This is the soft finger of a fruit gripper: it should wrap round whatever it presses, from a plum to a carton, without a drive of its own. It is held between two plates 17 mm apart by two 5 mm sleeves. Take the midpoint between the sleeves as datum; they lie 9.25 mm either side of it, towards and away from the work.

The finger swings about a pivot 13.3 mm below that line with up to 0.66 N m, and four of them share a 1.5 kg load. It should reach 70 to 80 mm above the sleeves; any longer and opposed tips would collide. Moving joints come within 6.5 mm below the sleeve line. Expect juice, daily wiping and 2,000 pieces a year, with money for one production tool.

A wedge with two thin walls and cross ribs wraps by itself: push the front wall in and the ribs steer the tip towards the work. I make it 20° in angle, about 33 mm deep at the root and 4 mm at the tip, ending 77 mm above the sleeves.

Seven ribs stand at 10 mm pitch. The lowest runs into the root; the ends of the other six are 1 to 1.3 mm thick, with the draft, and bend as hinges, while the lower five are 2.1 to 2.4 mm thick in the middle so that they stay straight. The walls grow from about 1.5 mm at the tip to 2.3 mm at the lowest rib, because the back wall is in compression there and mustn't buckle.

TPU bends this far and stands wiping. It is injection moulded, parted in the middle plane, so the cells open to both sides with 1° of draft. A slide forms the gripping face with its 104 dots, each about 0.4 mm high. The root is cored out between and beside the two sleeve bosses to avoid thick lumps.

The part in build123d (millimetres):

```python
"""Finger. Fin-ray finger about its centre line, gripping face toward -x, parted at y = 0. Heights z are from the pivot, 13.3 below the sleeve line."""

from math import atan2, cos, degrees, radians, sin, tan
from build123d import *

PLATE_GAP = 17
FINGER_X = -2.3  # the finger's centre line, seen from the pivot; the part itself is drawn about x = 0
ROOT_SCREW_Y = 13.3
ROOT_SCREW_PITCH = 18.5
SLEEVE_D = 5
ROOT_Z = 7.5
TIP_Z, TIP_R, TIP_W = 88, 2.1, 11
WEDGE = 10  # half angle
TAPER_Z = 16.5  # the width tapers from here to the tip
WALL, ROOT_WALL = 1.5, 2.3  # at the tip and at the lowest rib, where the back wall must not buckle
RIB_Z, RIB_PITCH, RIBS = 18.7, 10, 7
HINGE_T, HINGE_L = 1, 5.7  # a rib's thin ends, from the finger's outside
RIB_T, RIB_RAMP = 2.1, 0.6  # its stiff middle
CELL_R, EDGE_R = 0.5, 0.4
ROOT_CELL_W, ROOT_BOSS_D = 14, 7.6  # cored out between the screws' bosses
ROOT_CORES = [(12.4, 16.5, 1.8), (13.2, 10.7, 2.2)]  # x, z and diameter of the cores beside each boss
DRAFT = 1
DOT_R, DOT_H, DOT_PITCH = 0.8, 0.35, 3
DOT_ROWS = [5] * 5 + [4] * 13 + [3] * 9
DOT_SPAN_ROOT, DOT_SPAN_TIP = 11.6, 7
CELL_WEDGE = degrees(atan2((TIP_Z - RIB_Z) * tan(radians(WEDGE)) - (ROOT_WALL - WALL), TIP_Z - RIB_Z))


def polar(radius, angle):
    return radius * cos(radians(angle)), radius * sin(radians(angle))


ROOT_SCREWS = [(FINGER_X + side * ROOT_SCREW_PITCH / 2, ROOT_SCREW_Y) for side in (-1, 1)]


def wedge_half(z, inset=0, angle=WEDGE):
    """Half the finger's depth at height z, inset from its outside."""
    return (TIP_R - inset) / cos(radians(angle)) + (TIP_Z - z) * tan(radians(angle))


def wedge_outline(z, inset=0, angle=WEDGE):
    """The finger's round-tipped wedge from height z up."""
    x, rise = polar(TIP_R - inset, angle)
    half = wedge_half(z, inset, angle)
    with BuildSketch() as wedge:
        with BuildLine():
            Polyline((-x, TIP_Z + rise), (-half, z), (half, z), (x, TIP_Z + rise))
            ThreePointArc((x, TIP_Z + rise), (0, TIP_Z + TIP_R - inset), (-x, TIP_Z + rise))
        make_face()
    return wedge.sketch


def finger_cells():
    """The hollows between the walls and ribs, as they open on the finger's side."""
    levels = [RIB_Z + k * RIB_PITCH for k in range(RIBS)]
    inside = wedge_outline(RIB_Z, WALL, CELL_WEDGE)
    with BuildSketch() as cells:
        add(inside)
        with Locations(*[(0, z) for z in levels]):
            Rectangle(2 * wedge_half(ROOT_Z), HINGE_T, mode=Mode.SUBTRACT)
        with Locations((0, ROOT_Z + WALL)):
            Rectangle(ROOT_CELL_W, RIB_Z - RIB_T / 2 - ROOT_Z - WALL, align=(Align.CENTER, Align.MIN))
        with Locations(*[(x - FINGER_X, z) for x, z in ROOT_SCREWS]):
            Circle(ROOT_BOSS_D / 2, mode=Mode.SUBTRACT)
        fillet([v for v in cells.vertices() if v.Y < TIP_Z], CELL_R)
        for x, z, d in ROOT_CORES:
            with Locations((x, z), (-x, z)):
                Circle(d / 2)
        for z in levels:  # the ribs are stiff in the middle and hinge at their ends
            foot = wedge_half(z) - HINGE_L
            if foot > RIB_RAMP:
                crown = foot - RIB_RAMP
                half = [(foot, -HINGE_T / 2), (foot, HINGE_T / 2), (crown, RIB_T / 2)]
                with Locations((0, z)):
                    Polygon((crown, -RIB_T / 2), *half, *[(-x, y) for x, y in half[::-1]], (-crown, -RIB_T / 2), align=None, mode=Mode.SUBTRACT)
    return cells.sketch


def dot_centres():
    """Rows of grip dots up the gripping face, each the cap of a small ball."""
    for row, count in enumerate(DOT_ROWS):
        z = ROOT_Z + (row + 0.5) * DOT_PITCH * cos(radians(WEDGE))
        span = DOT_SPAN_ROOT + (DOT_SPAN_TIP - DOT_SPAN_ROOT) * row / (len(DOT_ROWS) - 1)
        for k in range(count):
            yield -wedge_half(z, DOT_R - DOT_H), span * (k / (count - 1) - 0.5), z


outline, cells, half, top = wedge_outline(ROOT_Z), finger_cells(), PLATE_GAP / 2, TIP_Z + TIP_R
with BuildPart() as finger:
    with BuildSketch(Plane.XZ) as wedge:
        add(outline)
        fillet(wedge.vertices().group_by(Axis.Y)[0], 2 * EDGE_R)
    extrude(amount=half, taper=DRAFT)
    with BuildSketch(Plane.YZ):
        Polygon((-half, TAPER_Z), (-TIP_W / 2, top), (-half, top), align=None)
    extrude(amount=wedge_half(ROOT_Z), both=True, mode=Mode.SUBTRACT)
    fillet([e for e in finger.edges() if max(v.Y for v in e.vertices()) < -1 and abs(e.center().Z - TAPER_Z) > 0.01], EDGE_R)
    mirror(about=Plane.XZ)
    with Locations(*dot_centres()):
        Sphere(DOT_R)
    for side in (1, -1):
        with BuildSketch(Plane.XZ.offset(side * half)):
            add(cells)
        extrude(amount=-side * half, taper=DRAFT, mode=Mode.SUBTRACT)
    with BuildSketch(Plane.XZ):
        with Locations(*[(x - FINGER_X, z) for x, z in ROOT_SCREWS]):
            Circle(SLEEVE_D / 2)
    extrude(amount=half, both=True, mode=Mode.SUBTRACT)

result = finger.part
```
